- Turns a small boat's rudder from inside the hull, 30° each way.
- Heights in mm from the rudder's top face.
- Rudder: 8 mm bore, 45 deep, bonded to the stock and crossed by a 3 mm pin at −37.
- Fixed tube through the hull: 8 mm bore, from 0.2 to 62.2. The waterline lies at about 37.
- Two O-rings, 6 × 1 mm, seal in that bore and must let the stock turn easily.
- Tiller: 8 mm bore, from 62.4 to 70.4, with an M4 set screw at 66.4, at right angles to the rudder's pin.
- Loads: 20 N sideways at −45, in the propeller's wash, and 0.2 N m of torque.
- Fresh water.
- Quantity: 80 a year.

A straight pin serves here, and the care goes into its surface and the seals. It is 316 stainless, 114.4 mm long, ground to 7.95 mm so that it turns freely in the tube's 8 mm bore.

The O-ring grooves start at 45 and 54 mm, above the waterline, where the stock also bends least. They are 1.5 mm wide and 6.3 mm across at the bottom. That leaves 0.85 mm for a 1 mm ring, a 15% squeeze: enough to seal, and easy to turn.

The side force bends the stock most where it leaves the tube: 20 N × 45 mm / 49 mm³ = 18 MPa, where 316 yields at about 200. In the grooves, 0.2 N m twists it with about 4 MPa.

A flat near the top, 3.5 mm from the axis, gives the tiller's screw a face to bear on and sets the tiller's angle. Below, a hole takes the rudder's pin. It is reamed to 3 mm H7 for an m6 pin, which is at most 0.008 mm tight, and the pin is set in the rudder's adhesive. A hole 0.03 mm under size would be too tight: a 3 mm stainless pin would gall or bend before it is home.

The part in CadQuery (millimetres):

```python
"""Rudder stock."""

import cadquery as cq

LEAD_IN = 0.5
HULL_T = 5
HULL_ROWS = [
    (0, 89, 70, 22, 103, 9), (90, 89, 86, 22, 114, 9), (155, 89, 97, 22, 122, 9), (180, 87.5, 99, 22, 125, 9),
    (205, 83, 100, 22, 128, 9), (230, 77, 101, 23, 131, 9), (330, 53, 100, 27, 140, 12), (430, 29, 88, 36, 143, 16),
    (480, 17, 74, 48, 143, 16), (505, 11, 65, 56, 143, 16), (530, 6.5, 55, 65, 143, 16), (555, 5, 50, 70, 143, 16),
    (720, 5, 50, 70, 143, 16), (790, 19, 24, 70, 138, 23), (860, 40, 9, 62, 124, 28), (930, 58, 5, 46, 101, 30),
    (1000, 76, 3, 32, 69, 27), (1060, 98, 2, 18, 41, 21), (1110, 130, 2, 10, 19, 16), (1165, 180, 1, 6, 2, 10)]
STERN_FLOOR = HULL_ROWS[0][1]
STERN_BOTTOM = STERN_FLOOR - HULL_T
SEAL_GAP = 0.8
FLAT_W = 6
STOCK_BORE = 8
STOCK_D = 7.95
STOCK_SUNK = 45
STOCK_FLAT_R = 3.5
STOCK_PIN = 37
PIN_D = 3  # reamed H7, for an m6 pin
GROOVE_D, GROOVE_W, GROOVE_ZS = 6.3, 1.5, (45, 54)  # high up, where the stock bends least; the O-rings are squeezed 15%, in silicone grease
TRUNK_FLANGE_T = 2
TRUNK_H = 60
END_PLAY = 0.2
TRUNK_Z = STERN_BOTTOM - SEAL_GAP
RUDDER_Z = TRUNK_Z - TRUNK_FLANGE_T - END_PLAY
TILLER_Z = TRUNK_Z + TRUNK_H + END_PLAY
TILLER_T = 8
TILLER_TOP = TILLER_Z + TILLER_T

top = TILLER_TOP - RUDDER_Z
stock = (
    cq.Workplane("XY", origin=(0, 0, 1 - STOCK_SUNK))
    .circle(STOCK_D / 2)
    .extrude(top + STOCK_SUNK - 1)
    .edges("%CIRCLE")
    .chamfer(LEAD_IN)
)
for z in GROOVE_ZS:
    stock = stock.cut(cq.Workplane("XY", origin=(0, 0, z)).circle(STOCK_D).circle(GROOVE_D / 2).extrude(GROOVE_W))
stock = stock.cut(
    cq.Workplane("XY", origin=(STOCK_FLAT_R + 1, 0, top - TILLER_T / 2)).box(2, STOCK_BORE, FLAT_W)
)
stock = stock.cut(
    cq.Workplane("XZ", origin=(0, 0, -STOCK_PIN)).circle(PIN_D / 2).extrude(STOCK_D, both=True)
)

result = stock
```
